This is the shank of a loose winding key for a clockwork figure. It joins the square on the winding arbor to a flat bow that the fingers turn.

From the end of the winding square, outward:

- The square is 4.5 mm across flats, and 11.4 mm of it is free for the key, up to the cross pin of the ratchet wheel.
- The key passes through a 13 mm hole in the figure's clothes.
- The figure's arm stands out to 38 mm. The bow's lobes must pass it with at least 8 mm to spare for the fingers.
- The bow is a steel plate 3.04 mm thick. Its lobes begin 4.5 mm beyond the pipe's end.

A hard twist is 3 N m. The key lies on view beside the figure, so it should look like an old clock key. 60 a year.

The length comes from the arm. With 9 mm on the square, a 52 mm pipe ends 43 mm beyond it, and the lobes start at 47.5 mm, some 9 mm clear of the sleeve.

I turn it from S235 bar at 10 mm, which passes the 13 mm hole with 1.5 mm all round. The socket is 4.6 mm square and 9 mm deep. It is broached after a 4.8 mm pilot, so that the broach cuts only the corners; the pilot runs 4 mm deeper to take the chips.

A decorative groove, 9.2 mm across, lies over the socket and is the socket's weakest place. Taken as a tube of 9.2 and 6.5 mm, it sees 3000 × 4.6 / 528 = 26 MPa, which mild steel carries easily.

At the other end a slot 3.175 mm wide and 8 mm deep takes the bow, with 0.13 mm for the braze. The key is blackened after brazing.

CAD program (CadQuery, mm):

```python
"""Key pipe. z runs from the bow's end, at 0, to the mouth, at 52; the winding square ends at z = 43."""

import cadquery as cq

KEY_PIPE_D = 10
KEY_PIPE_L = 52
KEY_RING, KEY_RING_W, KEY_RING_D = 45, 1.3, 9.2  # a groove near the mouth
KEY_SLOT, KEY_SLOT_W, KEY_SQUARE, KEY_SOCKET, KEY_PILOT = 8, 3.175, 4.6, 9, (4.8, 13)  # the socket of a clock key No. 9

ring = (
    cq.Workplane("XY")
    .workplane(offset=KEY_RING - KEY_RING_W / 2)
    .circle(KEY_PIPE_D)
    .circle(KEY_RING_D / 2)
    .extrude(KEY_RING_W)
)
slot = cq.Workplane("XY").box(KEY_PIPE_D + 1, KEY_SLOT_W, KEY_SLOT, centered=(True, True, False))

pipe = (
    cq.Workplane("XY")
    .circle(KEY_PIPE_D / 2)
    .extrude(KEY_PIPE_L)
    .faces("<Z or >Z")
    .edges()
    .chamfer(0.5)
    .cut(ring)
    .cut(slot)
    .faces(">Z")
    .workplane(origin=(0, 0, KEY_PIPE_L))
    .rect(KEY_SQUARE, KEY_SQUARE)
    .cutBlind(-KEY_SOCKET)
    .faces(">Z")
    .workplane(origin=(0, 0, KEY_PIPE_L))
    .hole(KEY_PILOT[0], KEY_PILOT[1])
)

result = pipe
```
